- This part holds a solar cable in its plug against a 70 N pull, and pushes a rubber seal into place. 1,000,000 are needed a year.
- Datum: the housing's flat tail face, a ring of 9.4 mm inside and 14 mm outside diameter, on which the part must come to rest. Distances run back from it.
- Cable: 5.7 mm in diameter, with 1.55 mm of jacket and insulation over the core. It is threaded through from behind.
- Seal (free sizes): its tail lies round the cable, 8.6 mm in diameter at the datum and 8.2 mm at its end, 5 mm back. It needs squeezing by 0.2 mm all round. Its 9.0 mm shoulder, at the datum, must be pushed forward.
- Nut: screws on from behind. Its inside is 12 mm wide at 2.2 mm, then a cone from 10 mm at 5 mm to 7.8 mm at 8 mm. Its floor is at 8.5 mm.
- Outdoors, -40 to 85 °C.

The nut's cone can turn its axial push into grip if the ring's rear can close inward. Six slits, 1 mm wide at the root, therefore divide it into six claws, with a matching cone outside from 10 to 7.8 mm. A pull on the cable draws the claws further into the nut's cone and tightens them.

Their edges stand on a 5.2 mm circle and bite 0.25 mm into the jacket, leaving 1.3 mm over the core. Each takes about 70/6 = 12 N; the hold is to be tested. The front of each edge is steep, against pulling out, and the back slopes to let the cable in.

The slits stop at a flange 11.6 mm across and 1.5 mm thick. This closed ring seats on the housing and pushes the seal's shoulder. The bore, 8.2 to 7.8 mm, squeezes the seal's tail.

Polyamide is tough enough for claws that spread as the cable goes through. The ring is injection-moulded; the slits widen toward the rear, so the blades that form them withdraw.

CAD program (CadQuery, mm):

```python
"""Pinch ring. Drawn shut: cable and seal spread its claws, and the nut's cone forces them back into the jacket."""

import cadquery as cq

CABLE_D = 5.7
PINCH_BORE, PINCH_D, PINCH_FLANGE, PINCH_L, CLAWS, CLAW_BITE = 8.2, 10.4, (11.6, 1.5), 8, 6, 0.25
PINCH_CONE, SLIT = [(5, -5), (3.9, -PINCH_L)], 1  # on the claws and in the nut
SQUEEZE = 0.2  # of the seal's tail, all round; the bore's radius narrows by as much toward the rear


def turned(profile):
    """A round body from its (radius, z) outline."""
    return cq.Workplane("XZ").polyline(profile).close().revolve(360, (0, 0), (0, 1))


CLAW_R = CABLE_D / 2 - CLAW_BITE
PINCH_INSIDE = [(PINCH_BORE / 2, 0), (PINCH_BORE / 2 - SQUEEZE, PINCH_CONE[0][1]), (CLAW_R + 0.5, 1 - PINCH_L),
                (CLAW_R, 0.8 - PINCH_L)]

flange, foot = PINCH_FLANGE[0] / 2, -PINCH_FLANGE[1]
ring = turned([*PINCH_INSIDE, (CLAW_R + 0.45, -PINCH_L), *PINCH_CONE[::-1], (PINCH_D / 2, foot), (flange, foot), (flange, 0)])
slit = (
    cq.Workplane("XZ")
    .polyline([(-SLIT / 2, foot), (-SLIT / 2 - 0.1, -PINCH_L), (SLIT / 2 + 0.1, -PINCH_L), (SLIT / 2, foot)])
    .close()
    .extrude(flange, both=True)
)
for i in range(CLAWS // 2):
    ring = ring.cut(slit.rotate((0, 0, 0), (0, 0, 1), 360 / CLAWS * i))

result = ring
```
